This upright shaft joins a toy drone's propeller to its gear and runs in two bushes. Heights are in mm from the top face of the arm.

- Upper bush: bore 1.54, from -1.0 to 2.4.
- Lower bush: bore 1.24, from -11.5 to -9.0.
- Gear: pressed on from below, bore 1.14 between -8.6 and -5.2, then 1.5 above that. It needs 0.2 of free movement upward.
- Propeller hub: plastic moulded round the shaft from 2.46 up. A screw comes down the same axis to 5.8.
- The shaft enters the upper bush from above with the hub already on it. The gear and the lower bush follow from below.
- Torque 5 mN m, lift 0.42 N, up to 7,350 rpm.
- The propeller must not pull off or slip round.
- 800,000 a year.

At 800,000 a year a pin this small is headed from wire, with hardly any waste. Stainless 304 runs in bronze without rusting.

The shaft is 16.9 mm long. It is 1.5 across through the upper bush and 1.2 from the step at -5 down to -11.6. The step is there for assembly: the gear's knurl, 1.3 over its crests, passes the 1.54 bore from above without touching it. The step also lies 0.2 above the foot of the gear's counterbore, which leaves the movement asked for.

A head 2.3 across and 0.6 thick ends at 5.3, inside the hub and 0.5 short of the screw. Lift pulls the hub against the head's underside, so that joint does not rest on friction. The shaft is held down in turn by the gear, which bears up against the upper bush through a washer. There the lift does rest on the grip of the press fit: at a friction of 0.2 it takes 0.42 / (0.2 × π × 1.2 × 3.4) = 0.16 MPa of squeeze, and a bore 0.06 under the shaft gives many times that. Knurls in the hub and under the gear, drawn plain, carry the torque.

In the 1.2 end, 5 N mm gives 16 × 5 / (π × 1.2³) = 15 MPa. A 0.2 chamfer finds the lower bush.

The part in CadQuery (millimetres):

```python
"""Rotor shaft. The lower hub is moulded over its head. It goes in from above: the gear's knurl, 1.3 over the crests, passes the 1.54 bore of the upper bush."""

import cadquery as cq

SHAFT_D, SHAFT_END_D, SHAFT_ENDS, SHAFT_CHAMFER, SHAFT_HEAD = 1.5, 1.2, (-11.6, 5.3), 0.2, (2.3, 0.6)
SHAFT_STEP = -5


def shaft_profile():
    """Radius and height, from the lower end up to the head."""
    (low, high), (head, thick), end, journal = SHAFT_ENDS, SHAFT_HEAD, SHAFT_END_D / 2, SHAFT_D / 2
    return [(0, low), (end - SHAFT_CHAMFER, low), (end, low + SHAFT_CHAMFER), (end, SHAFT_STEP), (journal, SHAFT_STEP + journal - end), (journal, high - thick - 0.15),
            (journal + 0.15, high - thick), (head / 2 - 0.15, high - thick), (head / 2, high - thick + 0.15), (head / 2, high - 0.15), (head / 2 - 0.15, high), (0, high)]


# Knurled under the gear and inside the hub; it is drawn plain
shaft = cq.Workplane("XZ").polyline(shaft_profile()).close().revolve(360, (0, 0), (0, 1))

result = shaft
```
